A lifting axis hangs beside a gantry carriage in a box of plates, and this one, needed 300 times a year, closes the box under the gearbox and reaches out over the carriage as a stiffening rib against 83 N m of swing. With x along the beam from the pinion and y across from the beam's middle, it lies on two 12 mm walls at y = ±56, x = ±100, with M5 threads at x = ±25, ±55, ±90 (y = -56) and ±35, ±90 (y = 56) and 5 mm dowels 4.5 mm proud at x = ±72, y = -56; its edge at x = -100 must seat on a mounting plate that reaches y = -270, with M4 screws every 50 mm from y = 25 to -225. On top, a sliding gearbox plate covers x = ±62, y = -12 to 70 and is held by M8 screws at x = ±53.5, y = -3 and 47, a 57 mm pinion passes down at y = 29 into a pocket that leaves 3 mm of the outer wall over x = ±23, and customers need a way through for a 25 mm cable bundle.

As a rib the plate works on edge, so its depth matters more than its thickness: 10 mm of 6061-T6, 200 mm deep at the box and tapering to 5 mm at y = -260. The slanted edge takes off a corner of 195 x 198 / 2 x 10 mm, about 0.5 kg. A laser-cut blank is milled from both sides, drilled and tapped in three of its edges, then anodised.

The dowels enter slots 7 mm long that run along x. They fix the plate sideways but let it slide until its edge seats on the mounting plate. M5 heads sit in 5.5 mm counterbores, because the gearbox plate slides over two of them.

A 60 mm bore gives the pinion 1.5 mm all round. It leaves only a 3 mm bridge at the outer edge, which rests on the wall there. The M8 threads go right through. A 30 mm hole passes the cables, with two M8 threads and an 8 mm pin hole near it for a bracket.

The part in build123d (millimetres):

```python
"""Top plate."""

from math import pi, radians, tan
from build123d import *

PITCH = {3: 0.5, 4: 0.7, 5: 0.8, 6: 1, 8: 1.25, 10: 1.5}
TAP_DRILL = {3: 2.5, 4: 3.3, 5: 4.2, 6: 5, 8: 6.8, 10: 8.5}
CLEARANCE = {3: 3.4, 4: 4.5, 5: 5.5, 6: 6.6, 8: 9}
COUNTERBORE = {4: (7.5, 4.5), 5: (9.5, 5.5), 6: (11, 8), 8: (14, 5)}
DRILL_POINT = 118
TAP_RUN_OUT = 2  # pitches of drilled hole under a blind thread
EDGE = 0.5  # chamfer on the plates' edges
LEAD_IN = 0.5
SPARE_THREAD = 4
SPARE_DEEP = 8
MODULE = 2
TOOTH_PITCH = 20 / 3  # along the rack
RACK_W = 24
RACK_Y = -19.5  # the racks' back
PINION_TEETH = 25
PINION_R = PINION_TEETH * TOOTH_PITCH / (2 * pi)
PINION_Y = RACK_Y + RACK_W - MODULE + PINION_R
BOX_L = 200
BOX_W = 124
PLATE_T = 10
WALL_T = 12
WEDGE_Y = -260
WEDGE_TIP = 5
PLATE_SCREW = (5, 16)
PLATE_HOLE = 5.8  # ISO 273 coarse: the outer wall takes its place from the guide blocks
INNER_SCREW_XS = (-90, -55, -25, 25, 55, 90)
OUTER_SCREW_XS = (-90, -35, 35, 90)
WALL_DOWEL = (5, 12)  # the inner wall is the datum, the outer one floats on its screws
WALL_DOWEL_XS = {1: (-72, 72), -1: (-40, 40)}  # upper and lower edge: the wall fits one way up only
PLATE_DOWEL_DEEP = 5
DOWEL_SLOT = 7  # top and bottom plate slide on their dowels until their edges seat on the mounting plate
PINION_HOLE = 60
MOUTH_YS = (-30, 30)
SLANT_HOLE = (3, 6, 15)  # thread, deep, from the wedge's tip
CABLE_HOLE = 30
CABLE_HOLE_AT = (-40, -125)
BRACKET_Y = -85
BRACKET_SPAN = 60
BRACKET_THREAD = 8
BRACKET_DOWEL = 8
WALL_Y = (BOX_W - WALL_T) / 2
WEDGE = [(-BOX_L / 2, WEDGE_Y), (WEDGE_TIP - BOX_L / 2, WEDGE_Y), (BOX_L / 2, -BOX_W / 2), (BOX_L / 2, BOX_W / 2), (-BOX_L / 2, BOX_W / 2)]
SLANT = (Vector(WEDGE[2]) - Vector(WEDGE[1])).normalized()
SLANT_FACE = Plane(Vector(*WEDGE[1], PLATE_T / 2) + SLANT * SLANT_HOLE[2], z_dir=(SLANT.Y, -SLANT.X, 0))
MOUNT_SCREW = (4, 16)
MOUNT_THREAD_DEEP = 12
MOUNT_SCREW_YS = [25 - 50 * i for i in range(6)]
SLOTS = (107, 50)
SLOT_SET = -7  # where the screws stand in the slots with the teeth in mesh
CLAMP_SCREW = (8, 20)  # 10 N m; its tip stays clear of the outer wall


def corners(length, width, x=0, y=0):
    return [(x + i * length / 2, y + j * width / 2) for i, j in ((-1, -1), (1, -1), (1, 1), (-1, 1))]


PLATE_SCREWS = [(x, -WALL_Y) for x in INNER_SCREW_XS] + [(x, WALL_Y) for x in reversed(OUTER_SCREW_XS)]
PLATE_DOWELS = {side: [(x, -WALL_Y) for x in xs] for side, xs in WALL_DOWEL_XS.items()}
BRACKET_HOLES = [(CABLE_HOLE_AT[0] + side * BRACKET_SPAN / 2, BRACKET_Y) for side in (-1, 1)]
CLAMP_SCREWS = corners(*SLOTS, 0, round(PINION_Y) + SLOT_SET)


def facing(way, points):
    """Places on a face that looks the given way."""
    return [Plane(p, z_dir=way).location for p in points]


def level(z, points):
    return [(x, y, z) for x, y in points]


def point_length(d):
    return d / 2 / tan(radians(DRILL_POINT / 2))


def turned(outline):
    """A solid of revolution about z, from (radius, height) corners."""
    with BuildPart() as part:
        with BuildSketch(Plane.XZ):
            Polygon(*outline, align=None)
        revolve(axis=Axis.Z)
    return part.part


def blind_hole(d, deep, drill, drilled, lead_in=0):
    mouth = [(d / 2 + lead_in, 0), (d / 2, -lead_in)] if lead_in else [(d / 2, 0)]
    return turned([(0, 0), *mouth, (d / 2, -deep), (drill / 2, -deep), (drill / 2, -drilled), (0, -drilled - point_length(drill))])


def tapped_hole(d, deep):
    return blind_hole(d, deep, TAP_DRILL[d], deep + TAP_RUN_OUT * PITCH[d])


def fitted_bore(d, deep):
    """A through bore with a lead-in at each mouth."""
    r = d / 2
    return turned([(0, 0), (r + LEAD_IN, 0), (r, -LEAD_IN), (r, LEAD_IN - deep), (r + LEAD_IN, -deep), (0, -deep)])


def counterbored(d, hole=None):
    CounterBoreHole((hole or CLEARANCE[d]) / 2, COUNTERBORE[d][0] / 2, COUNTERBORE[d][1])


def dowel_slot():
    """It opens at z = 0 and runs along x."""
    with BuildPart() as slot:
        with BuildSketch():
            SlotOverall(DOWEL_SLOT + 2 * LEAD_IN, WALL_DOWEL[0] + 2 * LEAD_IN)
        extrude(amount=-LEAD_IN, taper=45)
        with BuildSketch():
            SlotOverall(DOWEL_SLOT, WALL_DOWEL[0])
        extrude(amount=-PLATE_DOWEL_DEEP)
    return slot.part


def wedge_plate(outside):
    """What top and bottom plate share. outside is 1 if the screws' heads are on top, -1 if underneath."""
    outer_z, inner_z = (PLATE_T, 0)[::outside]
    with BuildPart() as plate:
        with BuildSketch():
            Polygon(*WEDGE, align=None)
        extrude(amount=PLATE_T)
        chamfer(plate.edges().filter_by(Plane.XY), EDGE)
        with Locations(facing((0, 0, outside), level(outer_z, PLATE_SCREWS))):
            counterbored(PLATE_SCREW[0], PLATE_HOLE)
        with Locations([Plane(p, (1, 0, 0), (0, 0, -outside)) for p in level(inner_z, PLATE_DOWELS[outside])]):
            add(dowel_slot(), mode=Mode.SUBTRACT)
        with Locations(facing((-1, 0, 0), [(-BOX_L / 2, y, PLATE_T / 2) for y in MOUNT_SCREW_YS])):
            add(tapped_hole(MOUNT_SCREW[0], MOUNT_THREAD_DEEP), mode=Mode.SUBTRACT)
        with Locations(facing((1, 0, 0), [(BOX_L / 2, y, PLATE_T / 2) for y in MOUTH_YS])):
            add(tapped_hole(SPARE_THREAD, SPARE_DEEP), mode=Mode.SUBTRACT)
        with Locations(SLANT_FACE):
            add(tapped_hole(*SLANT_HOLE[:2]), mode=Mode.SUBTRACT)
    return plate.part


with BuildPart() as plate:
    add(wedge_plate(1))
    with Locations((0, PINION_Y, PLATE_T)):
        add(fitted_bore(PINION_HOLE, PLATE_T), mode=Mode.SUBTRACT)
    with Locations((*CABLE_HOLE_AT, PLATE_T)):
        add(fitted_bore(CABLE_HOLE, PLATE_T), mode=Mode.SUBTRACT)
    with Locations((CABLE_HOLE_AT[0], BRACKET_Y, PLATE_T)):
        add(fitted_bore(BRACKET_DOWEL, PLATE_T), mode=Mode.SUBTRACT)
    with Locations(BRACKET_HOLES):
        Hole(BRACKET_THREAD / 2)
    with Locations(CLAMP_SCREWS):
        Hole(CLAMP_SCREW[0] / 2)

result = plate.part
```
